- Closes and rounds off the left end of a wing.
- Datum: leading edge at the panel's end face; distances aft and above the chord line, in mm.
- End section to match: chord 252, 23 above the chord line and 11.5 below, deepest at 30 % of the chord.
- A 20 mm spar tube stands 32 out of the end face, 79 aft and 7.7 above.
- A loose 2 mm hinge wire ends at that face, 192 aft and 5 above. The tip must keep it in.
- The aircraft's width limit would let the tip be up to 450 long.
- Air load about 41 N at 4 g, acting some 90 out; knocks in handling; sun and rain.
- 60 a year.

A doubly curved, hollow end cap, 60 a year, is a case for sintered PA12: no mould, and the spar's socket comes with it.

I make it 202 mm long. The leading edge sweeps back 72 mm and the trailing edge comes forward 106 mm, while the thickness fades with them, so there is no square corner to catch in handling.

The shell is 1.2 mm thick over the first three quarters of the chord. The last quarter, up to 17 mm thick, and the outermost 15 mm are solid. Carrying the hollow on to nine tenths of the chord would save nearly 50 g a tip. At the inboard end a 1.65 mm wall gives a broad face to glue to the end rib, and it also blocks the hinge wire. Two 18 mm holes in that wall let the unsintered powder out; both lie well ahead of the wire.

A boss with a 20.4 mm bore takes the 32 mm of spar that stands out. The 41 N at 90 mm make 3.7 N m, which the boss and the glued face share.

The part in CadQuery (millimetres):

```python
"""Wing tip left, in the wing's frame: x runs ahead, y outboard, z up. The brief's datum lies at x = -34, y = 1798, z = 0."""

import cadquery as cq

X, Y, Z = cq.Vector(1, 0, 0), cq.Vector(0, 1, 0), cq.Vector(0, 0, 1)
SPAN = 4000
SKIN = 0.9
GLUE, SEAM = 0.15, 0.09  # a bond line; how far each of two bonded halves stands off their parting
PRINT_WALL = 1.2
ROOT_Y = 146
TIP_Y = 1798
ROOT_CHORD, TIP_CHORD, TIP_LEAD = 400, 252, -34
ROOT_CREST, TIP_CREST = (41, 20), (23, 11.5)  # above and below the chord
TIP_ROWS = [(TIP_Y + GLUE, 0, 0, 1), (1826, 0.6, 2, 0.985), (1855, 1.3, 5, 0.96), (1885, 2.2, 8.6, 0.92), (1915, 4, 14, 0.85), (1945, 9, 23, 0.73), (1968, 18, 36, 0.58),
            (1985, 32, 55, 0.42), (1995, 49, 78, 0.26), (SPAN / 2, 72, 106, 0.1)]  # y, off the nose, off the tail, share of the thickness
SPAR_X, SPAR_Z = -113, 7.7
TIP_SPAR_D = 20
TIP_SPAR_END = 1830
FLAP_CHORD = 60
NOSE_R = 8.5
HINGE_Z = 5


def between(a, b, share):
    return a + (b - a) * share


def span_share(y):
    return (y - ROOT_Y) / (TIP_Y - ROOT_Y)


def half_foil(d, length, crest, at_hinge):
    """Height of one side of an aerofoil, d behind its nose: a NACA nose to the crest at 30 %, a cubic to the hinge line, then a straight wedge."""
    front, hinge, slope = 0.3 * length, length - FLAP_CHORD, (1.5 * SEAM - at_hinge) / FLAP_CHORD
    if d <= front:
        s = d / length
        return crest * (0.2969 * s ** 0.5 - 0.126 * s - 0.3516 * s ** 2 + 0.2843 * s ** 3 - 0.1015 * s ** 4) / 0.10003
    if d >= hinge:
        return at_hinge + slope * (d - hinge)
    t = (d - front) / (hinge - front)
    return between(crest, at_hinge, t * t * (3 - 2 * t)) + slope * (hinge - front) * t * t * (t - 1)


def wing_face(side):
    """The inside of the upper (1) or lower (-1) wing skin; u runs from nose to tail."""
    def at(u, y):
        ends = [cq.Vector(lead - SKIN - (c - SKIN) * u * u, y, side * half_foil((c - SKIN) * u * u, c - SKIN, crest[side < 0] - SKIN, NOSE_R - SKIN + side * HINGE_Z))
                for lead, c, crest in ((0, ROOT_CHORD, ROOT_CREST), (TIP_LEAD, TIP_CHORD, TIP_CREST))]
        return between(*ends, span_share(y))
    return at


def surface(face, u, v, hand):
    """A point of a surface, its outward normal, and its way onward for each millimetre of v."""
    back = max(u - 1e-4, 0)
    along, onward = face(back + 2e-4 if u else 1e-7, v) - face(back, v), (face(u, v + 0.005) - face(u, v - 0.005)) * 100
    return face(u, v), along.normalized().cross(onward).normalized() * hand, onward


def ring(face, v, wall, hand, count=16):
    """Points round section v, wall outside the surface."""
    points = [(p + normal * wall, onward) for p, normal, onward in (surface(face, k / count, v, hand) for k in range(count + 1))]
    return [p + onward * (v - p.y) for p, onward in points]


def curve(points, square):
    """A spline through a ring, which leaves the parting along square."""
    first = (points[1] - points[0]) * 2 - (points[2] - points[0]) * 0.5
    last = (points[-1] - points[-2]) * 2 - (points[-1] - points[-3]) * 0.5
    return cq.Edge.makeSpline(points, tangents=[square * first.dot(square), last], parameters=list(range(len(points))), scale=False)


def foil_rings(v, wall):
    upper, lower = (ring(wing_face(side), v, wall, -side) for side in (1, -1))
    nose = X * upper[0].x + Y * v
    return [[nose, *upper[1:]], [nose, *lower[1:]]]


def foil_wire(upper, lower, square):
    return cq.Wire.assembleEdges([curve(upper, square), cq.Edge.makeLine(upper[-1], lower[-1]), curve(lower, square)])


def tip_body(v, rows, wall=0):
    """A rounded tip that grows from section v; with wall, the room in it."""
    rings = foil_rings(v, SKIN)
    nose, wires = rings[0][0].x, []
    for at, off_nose, off_tail, share in rows:
        front, rear = nose - off_nose - 2 * wall, rings[0][-1].x + off_tail
        lift, count = 4 * (1 - share), 15 if wall else 17
        sides = [[cq.Vector(between(front, rear, (p.x - nose) / (r[-1].x - nose)), at, p.z * share + lift - side * wall * min(k / 2, 1))
                  for k, p in enumerate(r[:count])] for side, r in zip((1, -1), rings)]
        wires.append(foil_wire(*sides, Z))
    return cq.Workplane(obj=cq.Solid.makeLoft(wires))


def make_wing_tip_left():
    room = tip_body(TIP_Y, [(TIP_Y + 1.8, *TIP_ROWS[0][1:]), *TIP_ROWS[1:-2]], PRINT_WALL)
    socket = cq.Workplane("XZ", origin=(SPAR_X, TIP_Y + 1, SPAR_Z)).circle((TIP_SPAR_D + 3.4) / 2).extrude(-(TIP_SPAR_END - TIP_Y - 1))
    bore = cq.Workplane("XZ", origin=(SPAR_X, TIP_Y - 1, SPAR_Z)).circle((TIP_SPAR_D + 0.4) / 2).extrude(-(TIP_SPAR_END - TIP_Y + 2))
    openings = (
        cq.Workplane("XZ", origin=(SPAR_X, TIP_Y - 1, 5.5))
        .pushPoints([(40, 0), (-45, 0)])
        .circle(18 / 2)
        .extrude(-4)
    )
    return tip_body(TIP_Y, TIP_ROWS).cut(room).union(socket).cut(bore).cut(openings)


result = make_wing_tip_left()
```
